- A PTFE nozzle has to be held in the end of a moving copper contact cylinder, inside an SF6 circuit-breaker pole. This ring does it. Heights are from the ledge under the nozzle.
- Nozzle: a lip 52.3 mm across and 4 mm thick, then a body of 47.8 mm up to about 34 mm.
- Cylinder: internal thread M54 x 1.5 from 5 to 15 mm. Its rim is at 15 mm and 57 mm across.
- Sprung contact fingers slide off the cylinder over the ring and close in to 59 mm diameter. They must not touch it.
- Gas pressure lifts the nozzle with 2.5 kN: 1.5 MPa on 1670 mm², for milliseconds.
- With the breaker open, the ring faces the fixed contact's shield across about 35 mm, at up to 75 kV.
- It is tightened from above, and sees hot gas in 10,000 operations.
- We build 3,000 poles a year, with one ring each.

The soft PTFE lip needs even support all round against 2.5 kN, so a metal ring presses on it. It is turned from chromium copper tube, which keeps its strength when hot.

The M54 x 1.5 thread engages over 7.4 mm. The bore of 48 mm stands 0.1 mm off the nozzle and runs up to 21.4 mm, so it also backs the soft wall against the pressure.

A collar 57 mm across tops the thread. It matches the cylinder's rim and stays 1 mm clear of the closed fingers. It also stops 0.4 mm above the rim, so all the tightening force goes into the lip. PTFE creeps and that force fades, so thread-locking adhesive on the M54 thread keeps the ring from unscrewing.

Two 2.5 mm holes in the collar take a pin spanner. At the thread the wall is only 2.1 mm down to the root, so they would break through; in the collar they keep about 1 mm on either side. The outer top edge is rounded 0.8 mm, because it faces the open gap.

The part in CadQuery (millimetres):

```python
"""Nozzle ring."""

import cadquery as cq

RELIEF = 3
JACKET_D = 60
JACKET_L = 135
RING_HOLES = (26.2, 2, 2.5)
KEY_DEPTH = 4
LIP_Z = 120
LIP_T = 4
RING_THREAD = 54
NOZZLE_D = 48
CLAMP_Z = JACKET_L - LIP_Z + 0.4  # the ring's collar stays clear, so that it bears on the nozzle's lip
CLAMP_OUT = [(RING_THREAD - 2, LIP_T), (RING_THREAD, LIP_T + 1), (RING_THREAD, CLAMP_Z - RELIEF), (RING_THREAD - 2.2, CLAMP_Z - RELIEF), (RING_THREAD - 2.2, CLAMP_Z),
             (JACKET_D - 3, CLAMP_Z), (JACKET_D - 3, CLAMP_Z + 6)]
CLAMP_IN = [(NOZZLE_D + 1, LIP_T), (NOZZLE_D, LIP_T + 0.5), (NOZZLE_D, CLAMP_Z + 6)]


def turned(points):
    """A piece turned about Z from its half section."""
    return cq.Workplane("XZ").polyline(points).close().revolve(360, (0, 0), (0, 1))


def drilled(d, depth):
    """The room of a blind hole under z = 0, with the drill's point."""
    return turned([(0, 0), (0, -depth - 0.3 * d), (d / 2, -depth), (d / 2, 0)])


clamp = (
    turned([(d / 2, z) for d, z in CLAMP_OUT + CLAMP_IN[::-1]])
    .faces(">Z")
    .edges(cq.selectors.RadiusNthSelector(-1))
    .fillet(0.8)
)

hole = drilled(RING_HOLES[2], KEY_DEPTH).val()
holes = (
    cq.Workplane("XY", origin=(0, 0, CLAMP_OUT[-1][1]))
    .polarArray(RING_HOLES[0], 0, 360, RING_HOLES[1])
    .eachpoint(lambda loc: hole.moved(loc), useLocalCoordinates=True)
)
clamp = clamp.cut(holes)  # for a pin spanner

result = clamp
```
